The thin steel door of a phone compartment bends when someone pushes its free edge with 100 N against the open stop, so it needs a reinforcement behind it, 4,000 a year. From the hinge axis, the door is a 1.2 mm leaf, 109 mm high and running 118.65 mm left, with its back 2.75 mm forward of the axis and its hinge edge rolled to 3.95 mm outside radius; the stop touches it 10.7 mm left of the axis. A lock nut 22 mm across flats sits on the leaf 86.85 mm left at mid-height, the unlocked cam stands 32.5 mm up from there with 1.8 mm between it and the leaf, and the compartment's contents begin 10 mm behind the axis.

At the stop the moment is 100 x (118.65 - 10.7) = 10,800 Nmm. The bare leaf would reach 10,800/(109 x 1.2²/6) = 413 MPa. A channel of 0.8 mm DC01, 102 mm high with 12 mm legs, brings the joint section to about 980 mm⁴ and 10,800 x 11.7/980 = 129 MPa, below the 140 MPa yield.

The legs end 9.25 mm behind the axis, clear of the contents. At the hinge they are cut to sit on the rolled edge and wrap 2 mm over it, and are tack welded to it, so they lead the force to its ends. The tacks are needed, as the push pulls the rolled edge away from the legs with 10,800/10.7 = 1,010 N. Without them the bare leaf would carry 1,010 x 3.95 = 3,990 Nmm where the web ends, about 150 MPa and past yield.

The web is 88 mm long and leaves 1 mm under the upright cam. A notch 28 mm wide, open at the free end, clears the nut's 25.4 mm corners. The legs' free corners are rounded to 8 mm. The channel is laser cut, folded and tumbled, then spot welded to the leaf and tacked to the rolled edge before coating.

The part in CadQuery (millimetres):

```python
"""Stiffener. A channel on the back of the door; its legs sit on the curl, and lead the force of the open stop to its ends."""

import cadquery as cq

OPENING_W = 125
INNER_T = 0.8
BEND_R = 1
DOOR_T = 1.2
GAP = 1.2
CURL_BORE = 5.5
STIFFENER_W, STIFFENER_L, NUT_ROOM = 102, 88, 28
STIFFENER_LEG, LEG_WRAP, LEG_CORNER = 12, 2, 8
LOCK_INSET = 33
CURL_R = CURL_BORE / 2 + DOOR_T
HINGE_INSET = GAP + CURL_R
LOCK_X = HINGE_INSET + LOCK_INSET - OPENING_W

web, tips, w = -CURL_BORE / 2, STIFFENER_LEG - CURL_BORE / 2, STIFFENER_W / 2

end = cq.Workplane("YZ", origin=(LEG_WRAP - CURL_R, (web + tips) / 2, 0))
inside = (
    end.center(INNER_T, 0)
    .rect(STIFFENER_LEG, STIFFENER_W - 2 * INNER_T)
    .extrude(-STIFFENER_L - LEG_WRAP)
    .edges("|X and <Y")
    .fillet(BEND_R)
)
stiffener = (
    cq.Workplane("YZ", origin=(LEG_WRAP - CURL_R, (web + tips) / 2, 0))
    .rect(STIFFENER_LEG, STIFFENER_W)
    .extrude(-STIFFENER_L - LEG_WRAP)
    .edges("|X and <Y")
    .fillet(BEND_R + INNER_T)
    .cut(inside)
    .edges("|Z and >Y and <X")
    .fillet(LEG_CORNER)
)

curl = (
    cq.Workplane("XY")
    .moveTo(-CURL_R, -CURL_R)
    .lineTo(-CURL_R, 0)
    .threePointArc((0, CURL_R), (CURL_R, 0))
    .lineTo(CURL_R, -CURL_R)
    .close()
    .extrude(w, both=True)
)
nut_room = (
    cq.Workplane("XZ", origin=(LOCK_X - NUT_ROOM / 2, web, 0))
    .slot2D(2 * NUT_ROOM, NUT_ROOM)
    .extrude(-INNER_T)
)

result = stiffener.cut(curl).cut(nut_room)
```
